Hot R32 gas at up to 4.2 MPa flows through this line from a compressor to a condenser. The compressor sways on rubber mounts; the condenser is fixed. Positions are from the cabinet's centre line, back and floor, in mm, with left negative. Both ends are brazed 10 mm deep into 8.2 mm sockets that open to the left: the compressor's at (−490, 155, 410), the condenser's at (−300, 62.8, 452.3). A pressure switch stands on top at (−350, 62.8, 452.3), brazed into a copper saddle tee that is brazed round the pipe. The compressor is 112 mm across, centred at (−442.5, 120). The cabinet's side is at −551. A lagged suction pipe, 20 mm across, rises at (−520, 52) and (−520, 205) and crosses between them at height 195. One per unit, 3,000 a year.

Joined by the shortest way, the two sockets would leave a stiff pipe that passes every sway to the brazed joints. The line therefore drops 160 mm beside the compressor, crosses 45 mm, and climbs 202 mm before it turns to the condenser. That gives about 690 mm of pipe between the sockets to share the movement. The loop lies at −530 mm, 17 mm clear of the cabinet's side and inside the suction pipe's loop.

Soft copper bends and brazes well. At 8 × 0.6 mm, the hoop stress is 4.2 × 7.4 ÷ (2 × 0.6) = 26 MPa. All five bends have a 16 mm radius, twice the diameter, so one bender tool makes them. At least 13 mm stays straight between bends for its clamp.

A 4 mm hole in the upper wall feeds the switch.

The model, in OpenSCAD:

```openscad
// Discharge pipe.

$fn = 96;

COIL_Z = 208.5;
COIL_H = 250;
COIL_Y = 52;
TUBE_PITCH = 25;
ROW = 21.65;
STUB_X = -300;
TOP_PORT = COIL_Z + COIL_H - TUBE_PITCH / 4;
GAS_Y = COIL_Y + 0.5 * ROW;
PIPE_D = 8;
PIPE_WALL = 0.6;
PIPE_R = 16;
SOCKET_L = 10;
BRANCH_D = 4;
DISCHARGE = [-490, 155, 410];
// loop of the discharge pipe
HOT_X = -530;
HOT_Y = 110;
HOT_Z = 250;
PORT_X = STUB_X + SOCKET_L;
DISCHARGE_PATH = [
    [DISCHARGE.x + SOCKET_L, DISCHARGE.y, DISCHARGE.z],
    [HOT_X, DISCHARGE.y, DISCHARGE.z],
    [HOT_X, DISCHARGE.y, HOT_Z],
    [HOT_X, HOT_Y, HOT_Z],
    [HOT_X, HOT_Y, TOP_PORT],
    [HOT_X, GAS_Y, TOP_PORT],
    [PORT_X, GAS_Y, TOP_PORT],
];
HIGH_SWITCH = [-350, GAS_Y, TOP_PORT];

eps = 0.01;

function unit(v) = v / norm(v);

// Straight rod from a to b, lengthened by the given amounts at its ends.
module leg(a, b, d, at_a, at_b) {
    u = unit(b - a);
    translate(a - at_a * u)
        rotate([0, acos(u.z), atan2(u.y, u.x)])
            cylinder(d = d, h = norm(b - a) + at_a + at_b);
}

// Quarter bend at the corner p, entered along u and left along v.
module bend(p, u, v, d) {
    c = p + PIPE_R * (v - u);
    w = cross(-v, u);
    multmatrix([
        [-v.x, u.x, w.x, c.x],
        [-v.y, u.y, w.y, c.y],
        [-v.z, u.z, w.z, c.z],
        [0, 0, 0, 1],
    ])
        rotate_extrude(angle = 90)
            translate([PIPE_R, 0])
                circle(d = d);
}

// Round rod along a path with square corners, its two ends lengthened by extra.
module rod(path, d, extra = 0) {
    last = len(path) - 1;
    for (i = [0 : last - 1])
        leg(path[i], path[i + 1], d,
            i == 0 ? extra : eps - PIPE_R,
            i == last - 1 ? extra : eps - PIPE_R);
    for (i = [1 : last - 1])
        bend(path[i], unit(path[i] - path[i - 1]), unit(path[i + 1] - path[i]), d);
}

module pipe() {
    difference() {
        rod(DISCHARGE_PATH, PIPE_D);
        rod(DISCHARGE_PATH, PIPE_D - 2 * PIPE_WALL, extra = 1);
    }
}

module branch() {
    translate(HIGH_SWITCH)
        cylinder(d = BRANCH_D, h = PIPE_D);
}

difference() {
    pipe();
    branch();
}
```
